In a servo motor's stator, one phase's wires must be kept off the steel of the slots.

- The stack is 109.9 long.
- Each slot, measured outward from its inner end, is 15.5 deep. It is 4.6 wide at the inner end and 7.3 at the bottom, with 1 mm corner radii. The opening to the bore is 2.4 wide.
- This phase's end turns begin 3 mm beyond each end of the stack.
- The part slides in endways before winding, and resin later fills what play is left.
- After winding, a U-shaped paper wedge, as long as this part, slides in and closes the slot's inner end. Its legs lie inside this part's and reach 4 mm outward from the slot's inner end.
- The supply is a 310 V inverter link; the windings trip at 150 °C.
- Every 0.1 mm of thickness costs room for copper.
- Twelve slots a motor make 14,400 pieces a year.

I use calendered aramid paper, stocked and worked as card. It is good for 220 °C, well above the 150 °C trip. At 0.3 mm thick it takes little room from the copper.

The strip is cut flat and creased to a U that follows the slot's widening sides and rounded bottom. It stands 0.05 mm off the steel, enough to slide in, and resin fills the gap. The legs end 0.2 mm short of the slot's inner end, so they reach up under the tooth tips without entering the bore. The liner leaves the undersides of the tooth tips bare; the wedge covers them, and its legs lap the liner's by 3.8 mm.

The length is 113.9 mm. That puts 2 mm of paper beyond each end of the stack, where the wire bends over a sharp steel edge, and stops 1 mm short of the end turns.

CAD program (CadQuery, mm):

```python
"""Slot liner U. x is measured outward from the motor's axis, so the slot's inner end lies at x = 51.5."""

from math import cos, radians, tan
import cadquery as cq

GLUE = 0.05  # glue lines
SHEET_T, SHEETS = 0.35, 314
STACK_L = SHEET_T * SHEETS
SLOTS = 36
SLOT_PITCH = 360 / SLOTS
SLOT_TOP = 51.5
SLOT_BOTTOM = 67
SLOT_R = 1
TOOTH_W = 4.4
PAPER_T = 0.3
OVERHANG = 2
LINER_TIP = SLOT_TOP + 0.2
TIER_0, TIER_T, SEPARATOR_T = 3, 7, 0.5
PHASES = {"U": (0, 60, "clockwise"), "V": (1, 80, "anticlockwise"), "W": (2, 100, "clockwise")}


def slot_half_width(r, inset=0.0):
    """The teeth are parallel, so a slot widens outward."""
    half = radians(SLOT_PITCH / 2)
    return r * tan(half) - (TOOTH_W / 2 + inset) / cos(half)


def tier_start(tier):
    return TIER_0 + tier * (TIER_T + SEPARATOR_T)


LINER = (SLOT_BOTTOM - GLUE, LINER_TIP, GLUE, SLOT_R - GLUE)
WEDGE_L = STACK_L + 2 * OVERHANG


def liner_length(phase):
    """The end turns of the three phases lie in tiers, one beyond another. A liner stops 1 short of its own tier; U's is the nearest to the stack."""
    return WEDGE_L + 2 * (tier_start(PHASES[phase][0]) - TIER_0)


def strip_body(back, tips, inset, crease, length):
    """One face of a folded strip, closed across its tips and filled."""
    flank = [(r, slot_half_width(r, inset)) for r in (tips, back)]
    return (
        cq.Workplane("XY", origin=(0, 0, -length / 2))
        .polyline([(x, -y) for x, y in flank] + flank[::-1])
        .close()
        .extrude(length)
        .edges("|Z and >X")
        .fillet(crease)
    )


def make_folded_strip(back, tips, inset, crease, length):
    """Paper creased to a U, in a slot along x; z = 0 is its middle."""
    outside = strip_body(back, tips, inset, crease, length)
    inside = strip_body(back - PAPER_T, tips - PAPER_T, inset + PAPER_T, crease - PAPER_T, length)
    return outside.cut(inside)


result = make_folded_strip(*LINER, liner_length("U"))
```
